This case covers the right drive wheel of a robot vacuum and carries its suspension. Measure x outward from the robot's centre line, y rearward from its centre, z from the floor.

It stands on the chassis floor at z = 23, with holes for 2.9 screws at (118, -78), (151, -26) and (137, 25). The deck above is at z = 74.5.

The wheel arm swings about a 3 mm pin, from x = 102 to 134 at y = -68, which lies on the chassis floor. The case must hold it down. The tyre is 70 × 16, centred at (119, -1.5, 35). A motor sleeve of radius 14.3 sits on the arm at y = -50, z = 49. The motor's lead, 2.4 thick, leaves it inward at y = -50, z = 41, and swings with the arm. A wheel-drop switch stands on the chassis at x = 93 to 106, y = -27 to -20.5, z = 37 to 43; the sleeve must reach its plunger as the arm drops.

The arm must stop 1° above and 23.5° below its drawn position. A spring 6.5 across, hooked on the arm at (135, -62, 69), pulls with 14.5 N toward a hook that the case provides at y = 15. The upward stop takes 5 N in normal running, and far more when the parcel is dropped. Our moulds have no lifters. 100,000 a year.

The case has to hold a pin, anchor a spring and stop the arm both ways, so I make all of that one injection moulding in PC-ABS, which is tough; whether it survives a dropped parcel must be tested.

Three joined hoods with 2 mm walls follow what is inside: 52 high over the pivot, 65.8 over arm and motor, and 74.4 over the tyre, just under the deck. Two forks come down either side of the arm and trap the pin on the chassis floor.

A saddle 32 long under the roof meets the arm at 1°. Downward, the cross wall is notched for the switch where the motor sleeve would touch it, so at 23.5° the sleeve meets the front end of the tyre hood's inner wall, 1.8 wide, beside the notch.

The spring lies in a slot in the middle roof. Its hook goes round a post 3 × 3.4, about 3 above the roof. A window behind the post leaves it 3.05 deep at the roof: 14.5 × 3.2 / 4.65 = 10 MPa. A lip keeps the hook on. Without lifters, the lip's underside is formed through a small window in the roof, with leaning sides where the mould halves meet. Three ears, 3.5 thick, take the screws.

CAD program (build123d, mm):

```python
"""Right wheel case. It is drawn as the left one and mirrored at the end, so outward is -x in the result."""

import math
from collections import defaultdict
from build123d import *

TUB = 2.0
THIN = 1.6
DRAFT, LEAST_DRAFT, SHUT_OFF = 1.0, 0.6, 3.5  # the last where the halves of a mould shut on each other
COVE = 1.0
CLEAR = 3.2
EAR = 3.5  # lugs that a 9.5 screw passes into the floor
SIDES = (1, -1)  # left, right
FLOOR_TOP = 23
GUIDES = [(s * 70, -139) for s in SIDES]
GUIDE = 6
SWITCH = (12.8, 4.5, 5.8)
STROKE = 2
PRESSED = 1.5
BUMP_STROKE, BUMP_SWITCH_Z, SWITCH_GAP = 4.5, 28, 0.2
TRACK = 238
AXLE_Y = -1.5
TYRE_D = 70
ARM_R = 14.3
ARM_IN = 8.8
ARM_SEAM = 14.5
ARM_PIVOT, ARM_HOOK, ARM_LUG, DROP, RISE = (-66.5, -10.5), (-60.5, 34), -13, 23.5, 1
PIVOT_PIN = (3, 32)
SPRING_W = 16
SPRING_END = 16.5
HOOK_NECK, HOOK_LIP, SADDLE_Y = 3, 1.2, (-14, 18)
CASE_SCREWS = [(118, -78), (151, -26), (137, 25)]
CASE_TOPS = (52, 65.8, 74.4)  # roofs over the pivot, the arm and the tyre
DROP_SWITCH_X, LEAD_NOTCH = 99.5, (-54.5, -41.5, 45)
MODULE = 0.6
PINION_Z = 12
CLUSTER_Z = 32
AXLE_GEAR_Z = 38


def polar(r, angle, about=(0, 0)):
    return about[0] + r * math.cos(math.radians(angle)), about[1] + r * math.sin(math.radians(angle))


def apex(a, from_a, b, from_b):
    """The point at these distances from a and b, left of the line from a to b."""
    span = math.dist(a, b)
    opening = math.acos((from_a**2 + span**2 - from_b**2) / (2 * from_a * span))
    return polar(from_a, math.degrees(math.atan2(b[1] - a[1], b[0] - a[0]) + opening), a)


STAGE = MODULE * (PINION_Z + CLUSTER_Z) / 2
ARM_MOTOR = (-48.5, 14)
ARM_THIRD = polar(MODULE * (PINION_Z + AXLE_GEAR_Z) / 2, 151)
ARM_SECOND = polar(STAGE, 194, ARM_THIRD)
ARM_SHAFTS = [(0, 0), ARM_THIRD, ARM_SECOND, apex(ARM_MOTOR, STAGE, ARM_SECOND, STAGE), ARM_MOTOR]
ARM_SCREWS = [(-16.5, -8), (-21.5, 19.3), (-39.5, -1.5)]
WHEEL_X, AXLE_Z = TRACK / 2, TYRE_D / 2
PIVOT_Y, PIVOT_Z = AXLE_Y + ARM_PIVOT[0], AXLE_Z + ARM_PIVOT[1]
MOTOR_DROPPED = (Vector(ARM_MOTOR) - Vector(ARM_PIVOT)).rotate(Axis.Z, -DROP) + Vector(PIVOT_Y, PIVOT_Z)
DROP_STOP_Y = MOTOR_DROPPED.X + ARM_R
SWITCHES = [(x, y + GUIDE / 2 + BUMP_STROKE + 2 * SWITCH_GAP, BUMP_SWITCH_Z) for x, y in GUIDES]
SWITCHES += [(s * DROP_SWITCH_X, DROP_STOP_Y - 0.3 + STROKE + SWITCH_GAP - PRESSED, round(MOTOR_DROPPED.Y - SWITCH[2] / 2)) for s in SIDES]


def rect(x0, x1, y0, y1, r=0):
    with BuildSketch() as sketch:
        with Locations(((x0 + x1) / 2, (y0 + y1) / 2)):
            RectangleRounded(abs(x1 - x0), abs(y1 - y0), r) if r else Rectangle(abs(x1 - x0), abs(y1 - y0))
    return sketch.sketch


def circle(d, *centres):
    with BuildSketch() as sketch:
        with Locations(*(centres or [(0, 0)])):
            Circle(d / 2)
    return sketch.sketch


def polygon(corners, r=0):
    """Corners are (x, y) or (x, y, radius); r rounds those that have no radius of their own."""
    points = [tuple(c[:2]) for c in corners]
    area = sum(a[0] * b[1] - b[0] * a[1] for a, b in zip(points, points[1:] + points[:1]))
    with BuildSketch() as sketch:
        Polygon(*(points if area > 0 else points[::-1]), align=None)
        for corner in corners:
            if radius := corner[2] if len(corner) > 2 else r:
                fillet(sketch.vertices().sort_by_distance((*corner[:2], 0))[0], radius)
    return sketch.sketch


def inset(outline, by):
    with BuildSketch() as sketch:
        add(outline)
        offset(amount=-by, kind=Kind.INTERSECTION)
    return sketch.sketch


def hull(*discs):
    """The outline of a band stretched round discs (x, y, radius)."""
    outermost = [max(discs, key=lambda d: d[2] + Vector(d[:2]).dot(Vector(polar(1, a + 0.5)))) for a in range(360)]
    touched = [d for d, before in zip(outermost, outermost[-1:] + outermost) if d != before]
    pairs = list(zip(touched, touched[1:] + touched[:1]))
    normals = [math.degrees(math.atan2(b[1] - a[1], b[0] - a[0]) - math.acos((a[2] - b[2]) / math.dist(a[:2], b[:2]))) for a, b in pairs]
    with BuildSketch() as sketch:
        with BuildLine():
            for (a, b), normal, following in zip(pairs, normals, normals[1:] + normals[:1]):
                Line(polar(a[2], normal, a), polar(b[2], normal, b))
                CenterArc(b[:2], b[2], normal, (following - normal) % 360)
        make_face()
    return sketch.sketch


def prism(sketch, z0, z1, draft=DRAFT):
    """The sketch at z0, extruded to z1; it narrows on the way by the draft."""
    way, solids = (0, 0, math.copysign(1, z1 - z0)), []
    for face in sketch.faces():
        solid = extrude(Pos(0, 0, z0) * face, abs(z1 - z0), dir=way, mode=Mode.PRIVATE).solid()
        if draft:
            walls = [f for f in solid.faces() if f.bounding_box().size.Z > 1e-3]
            solid = solid.draft(walls, Plane((0, 0, z0), z_dir=way), draft)
        solids.append(solid)
    return Part(solids)


def along_x(sketch, x0, x1, draft=0):
    """A sketch in (y, z), extruded along x."""
    return Plane.YZ.location * prism(sketch, x0, x1, draft)


def pad(sketch, z0, z1, draft=DRAFT):
    add(prism(sketch, z0, z1, draft))


def pocket(sketch, z0, z1, draft=DRAFT):
    cut(prism(sketch, z0, z1, draft))


def pierce(sketch, z0, z1):
    pocket(sketch, z0, z1, 0)


def cut(solid):
    add(solid, mode=Mode.SUBTRACT)


def corners(solid, inside=True):
    """The sharp inside corners of a solid, or its sharp outside edges."""
    sides, sharp = defaultdict(list), ShapeList()
    for face in solid.faces():
        for edge in face.edges():
            sides[edge].append(face.normal_at(edge @ 0.5))
    for edge, normals in sides.items():
        turn = normals[0].cross(normals[-1]).dot(edge % 0.5)
        if (-turn if inside else turn) > 0.3:
            sharp.append(edge)
    return sharp


def level(edges, *heights):
    """Those edges that lie flat at one of the heights."""
    return ShapeList(edge for edge in edges for z in heights if all(abs((edge @ t).Z - z) < 0.01 for t in (0, 0.5, 1)))


def blended(form, rim, inside, outside):
    """The form with its corners rounded, but for those at the height of its rim."""
    form = form.solid()
    for is_inside, radius in ((True, inside), (False, outside)):
        edges = corners(form, is_inside)
        if edges := edges - level(edges, rim):
            form = form.fillet(radius, edges)
    return form


def arm_outline(wall=0):
    gears = [(*at, ARM_R - 2 - wall) for at in ARM_SHAFTS[1:4]]
    return hull((0, 0, ARM_R - wall), (*ARM_MOTOR, ARM_R - wall), *gears, *((*at, 4.1 - wall) for at in ARM_SCREWS))


def case_form(wall):
    """The outside of a wheel case, or with a wall the room in it: hoods over the pivot, the arm with its motor, and the tyre."""
    foot, (low, middle, high) = FLOOR_TOP - wall, (top - wall for top in CASE_TOPS)
    grow = TUB + 0.1 - wall * 1.0
    lug = polygon([(101.8, PIVOT_Y - 4.6), (133.2, PIVOT_Y - 4.6), (134.2, PIVOT_Y - 2.6), (134.2, -55), (101.8, -55)])
    arm = polygon([(88, -65.2), (138.3, -65.2), (145.6, -51.4), (145.6, 17.6), (120, 17.6), (120, DROP_STOP_Y + 0.15), (88, DROP_STOP_Y + 0.15)])
    tyre = polygon([(108.2, -39.7), (128.4, -39.7), (128.4, 38.2), (108.2, 38.2)])
    hoods = [blended(prism(inset(outline, -grow), foot, top, LEAST_DRAFT), foot, COVE, COVE + TUB - wall) for outline, top in ((lug, low), (arm, middle), (tyre, high))]
    form = (hoods[0] + hoods[1:]).solid()
    return form if wall else form.fillet(COVE, corners(form))


def case_notches():
    """For the wheel-drop switch and the motor's lead."""
    top, (front, back, high) = SWITCHES[2][2] + SWITCH[2] + 0.6, LEAD_NOTCH
    switch = prism(rect(DROP_SWITCH_X - 6.7, DROP_SWITCH_X + 8, DROP_STOP_Y - 2, DROP_STOP_Y + 3.5), top, FLOOR_TOP, -SHUT_OFF)
    switch &= prism(rect(0, DROP_SWITCH_X + 7.2, -60, 0), FLOOR_TOP, top, LEAST_DRAFT)  # this side lies in the wall of the tyre's hood
    return [switch, prism(rect(85, 89, front, back), high, FLOOR_TOP, -SHUT_OFF)]


def hook_window():
    """The core reaches up through the roof, and forms the lip over the spring's hook."""
    x, y = WHEEL_X + SPRING_W, AXLE_Y + SPRING_END
    return prism(rect(x - 1.5, x + 1.5, y - 0.1, y + HOOK_LIP + 0.2), AXLE_Z + ARM_HOOK[1] + 0.8, CASE_TOPS[1] - TUB - 0.5, -SHUT_OFF)


def make_left_wheel_case():
    roof, spring_x = CASE_TOPS[1], WHEEL_X + SPRING_W
    hook_y, hook_z = AXLE_Y + SPRING_END, AXLE_Z + ARM_HOOK[1]
    pin, lug = PIVOT_PIN[0], (WHEEL_X + ARM_LUG - 0.3, WHEEL_X + ARM_IN + THIN + 0.3)
    with BuildPart() as case:
        add(case_form(0))
        ears = [hull((*at, 3.8), (at[0] + dx, at[1] + dy, 3.8)) for at, (dx, dy) in zip(CASE_SCREWS, ((0, 4), (-4, 0), (-4, -7)))]
        pad(Sketch() + ears, FLOOR_TOP, FLOOR_TOP + EAR)
        cut(case_form(TUB))
        pierce(circle(CLEAR, *CASE_SCREWS), FLOOR_TOP, FLOOR_TOP + EAR)
        # forks that hold the pivot pin down on the chassis
        forks = rect(lug[0] - 4.6, lug[0], PIVOT_Y - 4.9, PIVOT_Y + 3) + rect(lug[1], lug[1] + 4.9, PIVOT_Y - 4.9, PIVOT_Y + 3)
        add(prism(forks, CASE_TOPS[0] - 1, FLOOR_TOP, LEAST_DRAFT) & case_form(TUB / 2))
        pierce(rect(lug[0] - 3.8, lug[1] + 4.4, PIVOT_Y - pin / 2 - 0.05, PIVOT_Y + pin / 2 + 0.05), FLOOR_TOP, FLOOR_TOP + pin + 0.05)
        # saddle that the arm rises against: a wall under that of the tyre's hood, tied to the rear one
        pad(rect(WHEEL_X + ARM_IN + 0.6, spring_x - 3.6, *SADDLE_Y), roof - 1, AXLE_Z + ARM_R - 2, LEAST_DRAFT)
        risen = Pos(PIVOT_Y, PIVOT_Z) * Rot(0, 0, RISE) * Pos(-ARM_PIVOT[0], -ARM_PIVOT[1]) * arm_outline()
        cut(along_x(risen, WHEEL_X + ARM_IN, WHEEL_X + ARM_SEAM))
        # trough and hook for the spring
        pierce(polygon([(spring_x - 3.5, -64.4), (spring_x + 2.6, -64.4), (spring_x + 3.5, -62), (spring_x + 3.5, hook_y - 5), (spring_x - 3.5, hook_y - 5)]), roof - 3, roof + 1)
        pad(rect(spring_x - HOOK_NECK / 2, spring_x + HOOK_NECK / 2, hook_y - 3.4, hook_y), roof - 0.5, hook_z + 2.8, LEAST_DRAFT)
        pad(rect(spring_x - 1.3, spring_x + 1.3, hook_y - 1, hook_y + HOOK_LIP), hook_z + 0.8, hook_z + 2.8, 0)
        cut(hook_window())
        cut(case_notches())
    return case.part


piece = make_left_wheel_case()
plane = Plane.YZ

with BuildPart() as other_hand:
    add(mirror(piece, plane, mode=Mode.PRIVATE))

result = other_hand.part
```
